A round display cabin on castors takes its mains and network leads, and has its stop and start buttons, at the back of its base. This part holds them. Heights count from the top of the base plate, distances from the cabin's axis.

- The base plate has M4 threads 321 mm behind the axis, at -100, -5 and +100 mm across.
- A curved skirt, inner radius 359 mm, has an opening 198 mm wide that reaches 58 mm high. Seen from straight behind, no gap may show inside it.
- A deck lies 60 mm above the plate.
- To be held: a C14 inlet (cut-out 27.5 x 47.5 mm, flange 50 x 51.5 mm, two M3 screws 40 mm apart); an emergency stop (22.5 mm hole, 40 mm head); a start button (16.2 mm hole, 18 mm head); a network socket (16.2 mm hole, 19 mm hexagon).
- The part needs an earth connection with an M4 bolt.
- A foot may push the stop with 150 N.
- 100 a year.

One sheet does the job: 2 mm DC01 steel, laser cut with all its openings, bent once and powder coated, with the earth seat masked.

The face is 224 mm wide and 59 mm high, so it overlaps the skirt's opening at both sides and by 1 mm at the top, and still clears the deck by 1 mm. It stands 340 mm behind the axis. Its corners are then 358 mm out, 1 mm inside the skirt.

The four fittings sit on one line 31 mm up, where the inlet's 50 mm flange runs from 6 to 56 mm and stays within the opening. The stop lies between start button and network socket, with 7 mm between its head and the start button's. The inlet is at the other end, and the earth hole is beside it.

The 28 mm foot points inward and takes three screws. A push of 150 N acts 29 mm above it. Spread over 80 mm of the bend, that gives 4,350 / 53 = 82 MPa, which the sheet bears.

CAD program (OpenSCAD, mm):

```openscad
// Connector panel. y = 0 is its outer face, 340 mm behind the cabin's axis; x runs to the left as seen from behind.

$fn = 96;
eps = 0.01;

CLEAR = [[3, 3.4], [4, 4.5], [5, 5.5], [6, 6.6], [8, 9]];  // ISO 273, medium
BASE_Z = 70;
BASE_T = 8;
BASE_TOP = BASE_Z + BASE_T;
PANEL_EARTH = [102, 45];
PANEL_W = 224;
PANEL_H = 59;
PANEL_FOOT = 28;
PANEL_T = 2;
PANEL_SCREWS = [[-100, -19], [-5, -19], [100, -19]];
PORT_Z = BASE_TOP + 31;
START_X = -82;
STOP_X = -46;
NETWORK_X = -10;
INLET_X = 65;
START_HOLE = 16.2;  // IEC 60947-5-1, D16 and D22
STOP_HOLE = 22.5;
SOCKET_HOLE = 16.2;
INLET_CUT_W = 27.5;  // cut-out width
INLET_CUT_H = 47.5;  // cut-out height
INLET_SCREWS = [-20, 20];  // screws from the middle, up and down the panel

module rounded_rectangle(w, h, r) {
    offset(r = r) square([w - 2 * r, h - 2 * r], center = true);
}

// Across the panel, and up from its foot.
module panel_openings() {
    for (hole = [[START_X, START_HOLE], [STOP_X, STOP_HOLE], [NETWORK_X, SOCKET_HOLE]])
        translate([hole[0], PORT_Z - BASE_TOP]) circle(d = hole[1]);
    translate([INLET_X, PORT_Z - BASE_TOP]) {  // IEC 60320 C14 with switch and fuse, on its side
        rounded_rectangle(INLET_CUT_H, INLET_CUT_W, 1);
        for (y = INLET_SCREWS)
            translate([0, y]) circle(d = lookup(3, CLEAR));
    }
    translate(PANEL_EARTH) circle(d = lookup(4, CLEAR));
}

// Foot and upright, joined by a bend with concentric faces.
module section() {
    bend = 2 * PANEL_T;
    step = 90 / 24;
    polygon(concat(
        [[-PANEL_FOOT, 0]],
        [for (i = [0:24]) bend * [-1 + cos(-90 + i * step), 1 + sin(-90 + i * step)]],
        [[0, PANEL_H], [-PANEL_T, PANEL_H]],
        [for (i = [0:24]) [-bend + PANEL_T * cos(-i * step), bend + PANEL_T * sin(-i * step)]],
        [[-PANEL_FOOT, PANEL_T]]
    ));
}

module panel() {
    difference() {
        rotate([90, 0, 90])
            linear_extrude(PANEL_W, center = true) section();
        translate([0, eps, 0]) rotate([90, 0, 0])
            linear_extrude(PANEL_T + 2 * eps) panel_openings();
        for (p = PANEL_SCREWS)
            translate([p[0], p[1], -eps])
                cylinder(d = lookup(4, CLEAR), h = PANEL_T + 2 * eps);
    }
}

panel();
```
